Please design the front bracket of a 6 kW servo motor. It carries the whole motor on the machine and holds the front bearing. Measure from the machine's face, rearwards.

- Machine: 180 mm square face, pilot 114.3 h6, four M12 bolts on a 200 mm circle at 45°.
- Frame: starts at 18, bore 162. Four M10 threads at (78.5, 46) and every 90° from there; a 4 mm dowel at (78.5, -46) stands out by 3.
- Steel bearing liner: 105.15 outside, from 7.2 to 29, then a 112 flange to 32.
- Bearing cap: 106.5 across, inside the pilot, from -2.5 to 7.
- Winding: begins at 38.
- O-ring for the frame joint: 159 inside, 2 mm cord, FKM.

The bearing brings 2.4 kN radially and 590 N axially, with peaks of 6 kN; the motor's torque peaks at 135 N m. The bracket reaches 100 °C amid coolant, and the frame joint must be watertight. We need 3,000 a year.

The bracket joins a square face to a round bearing seat, with ribs and a hollow between them. At 3,000 a year that suits a gravity die casting in A356, heat treated, with the fits turned.

The liner seat is 105, so the liner is 0.15 tight. At 100 °C the aluminium gives up about 0.08 of that and the seat still grips. The hub round it is 8.5 thick at its end. Because the liner swells the pilot, the pilot is finished with the liner in place.

A trough between hub and spigot saves metal; its web is 7.5 thick and eight 5 mm ribs cross it. A 153 mm recess, 1.5 deep, moves the contact with the machine outward, towards the bolts.

The M10 heads are 10 high and sit in 11 mm counterbores, clear of the machine's face. The 7 mm spigot carries an O-ring groove 3 wide and 1.5 deep.

The model, in CadQuery:

```python
"""Front bracket."""

import math
import cadquery as cq

CLEAR = {2: 2.4, 2.5: 2.9, 3: 3.4, 4: 4.5, 5: 5.5, 10: 11}
LEAD_IN = 0.5
SPIGOT_PLAY = 0.1
GROOVE_W, GROOVE_DEPTH, GROOVE_FROM = 3, 1.5, 1.5  # on each spigot, from its root
FLANGE, FLANGE_R, FLANGE_T, LUG_T, LUG_CUTTER_R = 180, 30, 18, 16.5, 5
MOUNT_PCD, MOUNT_HOLE = 200, 13.5
PILOT_D, PILOT_H, PILOT_BORE = 114.3, 3.2, 107.5
RECESS_D, RECESS_DEPTH = 153, 1.5
FRONT_HUB_D = 122
TROUGH_D, TROUGH_FLOOR, TROUGH_RIBS, TROUGH_RIB_T = 150, 9, 8, 5
CAST_DRAFT, CAST_FILLET, RIB_FILLET = 2, 3, 2
SPIGOT_H = 7
BOLT = 10
BOLT_XY = (78.5, 46)
BOLT_SINK_D = 17.5
BOLT_SINK_DEPTH = 11
DOWEL_OUT = 3
DOWEL_HOLE = 4.2
DOWEL_XY = (78.5, -46)
CAP_BACK = 7
LAND_W = 109
TUBE_D = 175
FRAME_BORE = 162  # in front of the stator's shoulder
FRONT_BEARING, FRONT_BEARING_AT = (45, 85, 19), 10  # 6209, the fixed one: 45,000 hours under the rated shaft loads
HUB_AT = FRONT_BEARING_AT + FRONT_BEARING[2]
FRONT_LINER_D = 105
CAP_PINCH = 0.2  # the liner stops so far short of the cap, which therefore clamps the outer ring
FRONT_LINER_AT = CAP_BACK + CAP_PINCH


def slope(length, degrees):
    return length * math.tan(math.radians(degrees))


def polar(radius, degrees):
    return radius * math.cos(math.radians(degrees)), radius * math.sin(math.radians(degrees))


def turned(point, degrees):
    x, y = point
    c, s = polar(1, degrees)
    return x * c - y * s, x * s + y * c


def square_of(x, y):
    return [(x, y), (-x, y), (-x, -y), (x, -y)]


BOLTS = [turned(BOLT_XY, 90 * k) for k in range(4)]
MOUNT_HOLES = [polar(MOUNT_PCD / 2, 45 + 90 * k) for k in range(4)]


def half_section(*corners):
    """The section of a round piece; each corner is (diameter, z) or (diameter, z, radius)."""
    points = [(c[0] / 2, c[1]) for c in corners]
    section = cq.Sketch().polygon([*points, points[0]])
    for d, z, radius in (c for c in corners if len(c) == 3):
        corner = cq.selectors.NearestToPointSelector((d / 2, z, 0))
        section = section.reset().vertices(corner).fillet(radius).reset()
    return section


def plain_spigot(d, root, length):
    """The outside of a spigot, from the root to the tip; length has a sign."""
    d -= SPIGOT_PLAY
    return [(d, root), (d, root + length - math.copysign(LEAD_IN, length)), (d - 2 * LEAD_IN, root + length)]


def spigot_line(d, root, length):
    """The same with an O-ring groove."""
    foot, *tip = plain_spigot(d, root, length)
    near, far = (root + math.copysign(z, length) for z in (GROOVE_FROM, GROOVE_FROM + GROOVE_W))
    floor = d - 2 * GROOVE_DEPTH
    return [foot, (foot[0], near), (floor, near), (floor, far), (foot[0], far), *tip]


def from_front(points):
    """The points as seen on a workplane that faces the front, where y is reversed."""
    return [(x, -y) for x, y in points]


def front_bracket_body():
    """The front bracket as turned, before its holes."""
    hub_foot, hub_h, trough_h = FRONT_HUB_D, HUB_AT - TROUGH_FLOOR, FLANGE_T + SPIGOT_H - TROUGH_FLOOR
    hub_foot += 2 * slope(hub_h, CAST_DRAFT)
    trough_foot = TROUGH_D - 2 * slope(trough_h, CAST_DRAFT)
    seat, rim = FRONT_LINER_D, -PILOT_H

    outline = cq.Sketch().rect(FLANGE, FLANGE).vertices().fillet(FLANGE_R).reset()
    flange = (
        cq.Workplane("XY")
        .placeSketch(outline)
        .extrude(FLANGE_T, taper=CAST_DRAFT)
        .cut(cq.Workplane("XY").circle(RECESS_D / 2).extrude(FLANGE_T))
    )
    section = half_section(
        (seat, FRONT_LINER_AT), (PILOT_BORE, FRONT_LINER_AT), (PILOT_BORE, rim),
        (PILOT_D - 2 * LEAD_IN, rim), (PILOT_D, rim + LEAD_IN), (PILOT_D, RECESS_DEPTH), (RECESS_D, RECESS_DEPTH), (RECESS_D, FLANGE_T),
        *spigot_line(FRAME_BORE, FLANGE_T, SPIGOT_H), (TROUGH_D, FLANGE_T + SPIGOT_H), (trough_foot, TROUGH_FLOOR, CAST_FILLET),
        (hub_foot, TROUGH_FLOOR, CAST_FILLET), (FRONT_HUB_D, HUB_AT), (seat + 2 * LEAD_IN, HUB_AT), (seat, HUB_AT - LEAD_IN))
    core = cq.Workplane("XZ").placeSketch(section).revolve(360, (0, 0, 0), (0, 1, 0))
    ribs = (
        cq.Workplane("XY", origin=(0, 0, TROUGH_FLOOR))
        .polarArray((FRONT_HUB_D + TROUGH_D) / 4, 0, 360, TROUGH_RIBS)
        .rect((TROUGH_D - FRONT_HUB_D) / 2 + 2, TROUGH_RIB_T)
        .extrude(LUG_T - TROUGH_FLOOR, taper=CAST_DRAFT)
    )
    # the ribs' sides, where they meet the floor and the walls of the trough
    reach = TROUGH_D / 2 + 1
    trough = cq.selectors.BoxSelector(
        (-reach, -reach, TROUGH_FLOOR - 0.1), (reach, reach, LUG_T - LEAD_IN))
    return (
        flange.union(core)
        .union(ribs)
        .edges(trough)
        .edges("not %CIRCLE")
        .fillet(RIB_FILLET)
    )


# seats for the mounting bolts
seats = (
    cq.Workplane("XY", origin=(0, 0, LUG_T))
    .pushPoints(square_of(FLANGE / 2, FLANGE / 2))
    .rect(FLANGE - LAND_W, FLANGE - LAND_W)
    .extrude(FLANGE_T - LUG_T)
    .cut(cq.Workplane("XY", origin=(0, 0, LUG_T)).circle(TUBE_D / 2).extrude(FLANGE_T - LUG_T))
    .edges("|Z")
    .fillet(LUG_CUTTER_R)
)

back = cq.Workplane("XY", origin=(0, 0, FLANGE_T))
front = cq.Workplane(cq.Plane(origin=(0, 0, 0), xDir=(1, 0, 0), normal=(0, 0, -1)))

result = (
    front_bracket_body()
    .cut(seats)
    .copyWorkplane(back)
    .pushPoints(MOUNT_HOLES)
    .hole(MOUNT_HOLE)
    .copyWorkplane(front)
    .pushPoints(from_front(BOLTS))
    .cboreHole(CLEAR[BOLT], BOLT_SINK_D, BOLT_SINK_DEPTH)
    .copyWorkplane(back)
    .pushPoints([DOWEL_XY])
    .hole(DOWEL_HOLE, DOWEL_OUT + LEAD_IN)
)
```
